At the end of an excavator's planetary gear train, a sun gear and a planet carrier can drift against the drum's cover. This part stops them both. Positions are from the floor of its seat in the cover.

- Seat: 110 mm in diameter, 4.5 mm deep, with shims of about 1.5 mm on its floor, chosen at assembly.
- Carrier: flat iron face at 8 mm, from 86 mm diameter outward, turning at up to 237 rpm against the cover.
- Sun: hardened end at 8 mm, 32 mm across its flat, up to 1,940 rpm against the cover.
- End float: 0.5 to 1 mm.
- Load: light. The gears are spur, so only their weight pushes, on a side slope.
- It must stay in the cover when that is taken off.
- Gear oil, -20 to 90 °C.
- 3,000 a year.

The sun and the carrier end at the same height, so one plain disc can stop both: the sun at its centre, the carrier on a ring from 86 to 108 mm.

The faces slide at up to 3.3 m/s under the sun (1,940 rpm at 16 mm radius) and 1.3 m/s under the carrier. Tin bronze CuSn12 bears that in gear oil under a light load, and it wears before the gears do. A disc this simple is turned from bar.

Its thickness is what the gap leaves: 8 mm less 1.5 of shims and 0.5 of float makes 6 mm. Half of that stands above the seat, so the carrier meets bronze and never the cover.

The lower half is 110.09 mm across, 0.09 mm over its seat. This press fit keeps the disc in the cover, and a 0.5 mm chamfer leads it in. The upper half is 108 mm across.

CAD program (OpenSCAD, mm):

```openscad
// Thrust plate. z = 0 is its underside, which lies on the shims, about 1.5 mm above the floor of its seat.

$fn = 360;

THRUST_R = 55;
THRUST_T = 6;
CHAMFER = 0.5;

// Half section to revolve about z.
rotate_extrude()
    polygon([
        [0, 0],
        [THRUST_R + 0.045 - CHAMFER, 0],
        [THRUST_R + 0.045, CHAMFER],
        [THRUST_R + 0.045, THRUST_T / 2],
        [THRUST_R - 1, THRUST_T / 2],
        [THRUST_R - 1, THRUST_T],
        [0, THRUST_T]
    ]);
```
